This is the roof of a vacuum head that lifts sacks of up to 50 kg, with as much as 67 kPa of vacuum under it. From the centre of its top face, x across and y along the head: four posts with M8 end threads carry it from above at (±78, ±55). An ejector stands on top with a 25 mm port at (0, −98) and M6 threads at (±60, −98), and a hose clamp at (−72, 138) has two M5 screws 50 mm apart, turned 28°. Underneath, a rubber skirt and its ring are drawn up by M5 screws at (±103, 0), (0, ±153), (±103, ±65) and (±83, ±133), and a grid hangs on M6 screws at (±30, ±50). It must stay lighter than a solid block and within 270 x 370 mm. Yearly need: 300.

The skirt's twelve screws draw the outline: 230 × 330 mm with 80 mm corners, which puts the edge about 12 mm outside each screw's centre. A rim 22 mm wide and 27 mm high takes their threads and gives the rubber a flat seat.

Inside the rim the plate is milled out by 11 mm, which saves 0.050 m² × 0.011 m × 2,700 = 1.5 kg at the end of the arm.

The roof left is 16 mm thick. Taken as a strip over the 186 mm opening, 67 kPa gives only about 7 MPa, so strength doesn't decide. The threads do: those for the grid must stay blind, or they would leak. Their drill goes in 11 mm and leaves 5 mm. The clamp's threads stand over the thicker rim.

The holes for posts and ejector go right through, so their screws, driven from below, need sealing washers under their heads.

At this volume 6061 plate is milled with no tooling to pay for, then anodised against wear and damp.

The model, in CadQuery:

```python
"""Suction shell. Its top face lies at z = -180, since z = 0 is the robot's tool face above it; x and y start from the shell's centre."""

import cadquery as cq

EDGE_BREAK = 0.3  # on cut edges that a hand meets; where it is not drawn, the programs or the tumbler give it
PITCH = {3: 0.5, 4: 0.7, 5: 0.8, 6: 1, 8: 1.25, 10: 1.5, 12: 1.75, 16: 2, 20: 2.5}  # ISO 261
CLEARANCE = {3: 3.4, 4: 4.5, 5: 5.5, 6: 6.6, 8: 9, 10: 11, 12: 13.5, 16: 17.5, 20: 22}  # ISO 273


def facing_down(y, z):
    return cq.Plane(origin=(0, y, z), xDir=(1, 0, 0), normal=(0, 0, -1))


def corners(width, height):
    return [(sx * width / 2, sy * height / 2) for sx, sy in ((1, 1), (-1, 1), (-1, -1), (1, -1))]


def pair(pitch):
    return [(-pitch / 2, 0), (pitch / 2, 0)]


def holes(plane, points, d, depth):
    """Holes that enter at a plane, whose normal points out of the metal."""
    return cq.Workplane(plane).pushPoints(points).circle(d / 2).extrude(-depth)


def tapped(plane, points, m, depth):
    drilled = holes(plane, points, m - PITCH[m], depth + 2 * PITCH[m])
    return holes(plane, points, m, depth).union(drilled)


def cleared(plane, points, m, depth):
    return holes(plane, points, CLEARANCE[m], depth)


LOOP_CLAMP_PITCH = 50
LOOP_HEADING = 28  # degrees by which the hose clamp is turned, to lie in line with the loop of hose and cables that it holds
PLATE_THICKNESS = 15
POST_LENGTH = 165
POST_SCREW = 8
POSTS = corners(156, 110)
SHELL_TOP = -PLATE_THICKNESS - POST_LENGTH
SHELL_SIZE, SHELL_CORNER, SHELL_HEIGHT, SHELL_ROOF, SHELL_RIM = (230, 330), 80, 27, 16, 22
SKIRT_TOP = SHELL_TOP - SHELL_HEIGHT
RING_SCREWS = corners(206, 130) + corners(166, 266) + pair(206) + [(0, 153), (0, -153)]
GRID_POSTS = corners(60, 100)
EJECTOR_Y = -98
EJECTOR_SCREWS = pair(120)
SUCTION_PORT = 25
GRIPPER_CLAMP_AT = cq.Plane(origin=(-72, 138, SHELL_TOP)).rotated((0, 0, LOOP_HEADING))
SHELL_CEILING = facing_down(0, SHELL_TOP - SHELL_ROOF)
EJECTOR_UNDERSIDE = facing_down(EJECTOR_Y, SHELL_TOP - SHELL_ROOF)
SHELL_CUTS = [
    tapped(facing_down(0, SKIRT_TOP), RING_SCREWS, 5, 12),
    cleared(SHELL_CEILING, POSTS, POST_SCREW, SHELL_ROOF),
    tapped(SHELL_CEILING, GRID_POSTS, 6, 9),
    cleared(EJECTOR_UNDERSIDE, EJECTOR_SCREWS, 6, SHELL_ROOF),
    holes(EJECTOR_UNDERSIDE, [(0, 0)], SUCTION_PORT, SHELL_ROOF),
    tapped(GRIPPER_CLAMP_AT, pair(LOOP_CLAMP_PITCH), 5, 11.5),
]


def shell_block(grow, height):
    """The shell's outline, grown and raised from the skirt."""
    width, length = [s + 2 * grow for s in SHELL_SIZE]
    return (
        cq.Workplane("XY", origin=(0, 0, SKIRT_TOP))
        .rect(width, length)
        .extrude(height)
        .edges("|Z")
        .fillet(SHELL_CORNER + grow)
    )


shell = (
    shell_block(0, SHELL_HEIGHT)
    .faces("|Z")
    .edges()
    .chamfer(EDGE_BREAK)
    .cut(shell_block(-SHELL_RIM, SHELL_HEIGHT - SHELL_ROOF))
)
for cut in SHELL_CUTS:
    shell = shell.cut(cut)

result = shell
```
